This clear jug stores purified water on a station and is carried to the table. It fills and empties through a valve in its floor. Datum: the deck it stands on, jug centre, y rearwards; mm.
- Plinth: 86.5 × 109.5 at its foot, corner radius 30, 13.5 high, sides leaning in 2°, top edge chamfered.
- Socket at y −25.5: a soft lip, 16.4 inside, lies 6.3 above the deck and seals on an 18 spigot. A fixed pin ends at z 4.2.
- Valve: stem 4 across, 15.8 from foot to washer; washer 17 across; spring 7.4 outside. The pin must lift the washer 3. Undocked, the jug stands on a table with the valve shut.
- Switch under y 25 senses a 4 × 2 magnet.
- Walls: one behind at y 59.5, leaning back 0.5°, through which a sensor stops filling at z 189; one 50 to the left.
- At least 1.4 L at that level; opening 80 or more; height up to 240.
- Lid with side bumpers centred 5.5 below the rim; handle core at the front, keyed 15.8 wide at the rim.
- 60,000 a year.

SAN is clear, stiff and fit for injection moulding in a polished tool. The open top and a taper of 0.5° let one core form the inside.

- The rim is 96 × 119 mm and the height 221 mm, with 2.5 mm walls. That gives about 1.58 L at the sensor and an opening of 91 mm. The rear wall leans with the station's, so the sensor's gap is constant.
- The floor lies 14.5 mm up, inside a skirt that fits over the plinth. The spigot is 13.5 mm long and ends 1 mm above a table, so nothing touches the valve there.
- Three 3 mm holes round the stem's guide pass the water. The washer covers them with about 1.9 mm to spare.
- A seat under the floor takes the magnet.
- A notch 30 mm wide at the rear rim pours. A shallow bead along each side holds the lid's bumpers, and a front notch locates the handle.

The part in FreeCAD (millimetres):

```python
"""Jug."""

import math

import FreeCAD as App
import Part
from FreeCAD import Vector

DRAFT = 0.5  # the upright walls lean so far
THIN = 2.5
PLAY = 0.3
NOTCH_W = 30
NOTCH_H = 4
JUG_W = 96
JUG_L = 119
JUG_H = 221
JUG_R = 33
JUG_Y = 57.5
SKIRT = 14.5
KEY_W = 16
BUMPER_Y, BEAD_Z, BEAD_H = 20, -2, 0.25  # the bumpers snap under a bead
MAGNET_D, MAGNET_T, MAGNET_XY = 4, 2, (0, 25)  # 17 mT at the switch under a docked vessel, 7 mT when it is 2.2 up
MAGNET_SEAT = 4.2
SPIGOT_D = 18
SPIGOT_BORE = 13.6
SPIGOT_L = 13.5
STEM_D = 4
JUG_VALVE_Y = 32


def lean(height, draft=DRAFT):
    return abs(height) * math.tan(math.radians(draft))


def rectangle(w, l, z):
    return Part.makePolygon([
        Vector(-w / 2, -l / 2, z),
        Vector(w / 2, -l / 2, z),
        Vector(w / 2, l / 2, z),
        Vector(-w / 2, l / 2, z),
        Vector(-w / 2, -l / 2, z),
    ])


def pad(plane, w, l, height, draft=DRAFT):
    """Feature: a rectangle extruded from the plane, narrowing by the draft."""
    far = 2 * lean(height, draft)
    body = Part.makeLoft(
        [rectangle(w, l, 0), rectangle(w - far, l - far, height)], True, True
    )
    body.Placement = plane
    return body


def rounded_pad(z, inset, height, r):
    """Feature: the jug's plan, moved inward, extruded from z with rounded corners."""
    plane = App.Placement(Vector(0, 0, z), App.Rotation())
    body = pad(plane, JUG_W - 2 * inset, JUG_L - 2 * inset, height)
    corners = [e for e in body.Edges if e.BoundBox.ZLength > 1]
    return body.makeFillet(r, corners)


# An open vessel on a skirt
outside = rounded_pad(JUG_H, 0, -JUG_H, JUG_R)
inside = rounded_pad(JUG_H, THIN, SKIRT + THIN - JUG_H, JUG_R - THIN)
floor = min(inside.Faces, key=lambda f: f.CenterOfMass.z)
inside = inside.makeFillet(1, floor.Edges)
under = rounded_pad(0, THIN - 0.3 + lean(JUG_H), SKIRT, JUG_R - (THIN - 0.3))
jug = outside.cut(inside).cut(under)

# A spigot, a stem guide and three flow holes for the valve
valve = Vector(0, JUG_VALVE_Y - JUG_Y, SKIRT)
r = SPIGOT_D / 2
profile = Part.makePolygon([
    Vector(SPIGOT_BORE / 2 - 0.15, 0, 0),
    Vector(r + lean(SPIGOT_L), 0, 0),
    Vector(r, 0, 2 - SPIGOT_L),
    Vector(r - 0.8, 0, -SPIGOT_L),
    Vector(SPIGOT_BORE / 2, 0, -SPIGOT_L),
    Vector(SPIGOT_BORE / 2 - 0.15, 0, 0),
])
spigot = (
    Part.Face(profile)
    .revolve(Vector(0, 0, 0), Vector(0, 0, 1), 360)
    .translated(valve)
)
guide = Part.makeCone(6.3 / 2 - lean(4), 6.3 / 2, 4, valve - Vector(0, 0, 4))
stem = Part.makeCylinder((STEM_D + PLAY) / 2, 4 + THIN, valve - Vector(0, 0, 4))
jug = jug.fuse(spigot).fuse(guide).cut(stem)
for angle in (90, 210, 330):
    a = math.radians(angle)
    centre = valve + Vector(5.1 * math.cos(a), 5.1 * math.sin(a), 0)
    jug = jug.cut(Part.makeCylinder(3 / 2, THIN, centre))

# The magnet's seat
magnet = Vector(*MAGNET_XY, SKIRT)
boss_r = (MAGNET_D + 3.6) / 2
boss_h = MAGNET_T + 2 - THIN
boss = Part.makeCone(
    boss_r, boss_r - lean(boss_h, 5), boss_h, magnet + Vector(0, 0, THIN)
)
seat = Part.makeCylinder(MAGNET_SEAT / 2, MAGNET_T, magnet)
jug = jug.fuse(boss).cut(seat)

# The notch and the key's slot in the rim
rim = App.Placement(Vector(0, JUG_L / 2, JUG_H), App.Rotation())
notch = pad(rim, NOTCH_W, 12, -NOTCH_H, 10)
key = Part.makeBox(
    KEY_W, 12, THIN, Vector(-KEY_W / 2, -JUG_L / 2 - 6, JUG_H - THIN)
)
jug = jug.cut(notch).cut(key)

for side in (-1, 1):
    wall = App.Placement(
        Vector(side * (JUG_W / 2 - THIN + 0.05), 0, JUG_H + BEAD_Z),
        App.Rotation(Vector(0, 1, 0), -90 * side),
    )
    jug = jug.fuse(pad(wall, 2.6, 2 * BUMPER_Y + 10, BEAD_H + 0.05, 65))

result = jug
Part.show(result)
```
